To lock a drone's folding arm by hand, in wet gloves, a captive ring has to draw two flat faces together and then back off far enough for the arm to swing. Measured outward from the faces, the inner fitting has an M48 x 3 outside thread back to -14 mm and a lug from -19.5 mm; the outer one has a flange 44.5 mm across up to 6 mm, then a 40 mm neck that ends at a collar at 42 mm. Propeller lift bends the joint with up to 52 N m, a 40 x 2 mm O-ring that the ring carries must drag on the neck against loosening, and 1,200 are needed a year.

A union nut pulls evenly all round, whichever way the joint bends. I turn it from 6061.

Its shoulder at 6 mm bears on the flange, and the 40.25 mm bore behind it slides on the neck. The sleeve is 38 mm long, from -17 to 21 mm. Unscrewed, it leaves the thread after 14 mm, or 4.7 turns; a pull then slides it the last 7 mm along the neck, 21 mm in all, until it meets the collar. Its mouth then stands 4 mm clear of the faces, and the arm can swing.

The outside is 54 mm. The thinnest loaded ring lies between the thread relief (48.4 mm) and the bottoms of the grips (52.2 mm). There 52 N m gives about 14 MPa.

Fourteen milled hollows, 0.9 mm deep, give the glove a hold. A groove 43.3 mm across and 2.5 mm wide squeezes the O-ring by 0.35 mm. The mouth is bevelled to find the thread.

CAD program (FreeCAD, mm):

```python
"""Lock sleeve."""

import FreeCAD as App
import Part
from FreeCAD import Vector

UP = Vector(0, 0, 1)


def turned(outside, inside):
    """A body of revolution about z. Both profiles are (diameter, z), from the bottom up."""
    points = [Vector(d / 2, 0, z) for d, z in [*outside, *inside[::-1]]]
    profile = Part.Face(Part.makePolygon(points + points[:1]))
    return profile.revolve(Vector(0, 0, 0), UP, 360)


TUBE_D = 40
LOCK_D = 48
LOCK_THREAD = 14
FLANGE_T = 6
SLEEVE_D, SLEEVE_FROM, SLEEVE_TO, SLEEVE_BORE, SLEEVE_RELIEF = 54, -17, 21, TUBE_D + 0.25, (LOCK_D + 0.4, 1)
RING_GROOVE = (43.3, 9.5, 12)
SLEEVE_PROFILE = ([(SLEEVE_D - 1.6, SLEEVE_FROM), (SLEEVE_D, SLEEVE_FROM + 0.8), (SLEEVE_D, SLEEVE_TO - 8), (45, SLEEVE_TO)],
                  [(LOCK_D + 1.6, SLEEVE_FROM), (LOCK_D, -LOCK_THREAD), (LOCK_D, FLANGE_T), (SLEEVE_BORE + 0.8, FLANGE_T), (SLEEVE_BORE, FLANGE_T + 0.4), (SLEEVE_BORE, SLEEVE_TO)])
GRIPS, GRIP_D, GRIP_DEPTH = 14, 12, 0.9

sleeve = turned(*SLEEVE_PROFILE)
for d, start, end in ((*SLEEVE_RELIEF, FLANGE_T), RING_GROOVE):
    sleeve = sleeve.cut(Part.makeCylinder(d / 2, end - start, Vector(0, 0, start)))

grip = Part.makeCylinder(GRIP_D / 2, 4 * SLEEVE_TO, Vector((SLEEVE_D + GRIP_D) / 2 - GRIP_DEPTH, 0, -2 * SLEEVE_TO))
sleeve = sleeve.cut([grip.rotated(Vector(0, 0, 0), UP, i * 360 / GRIPS) for i in range(GRIPS)])

result = sleeve.removeSplitter()
Part.show(result)
```
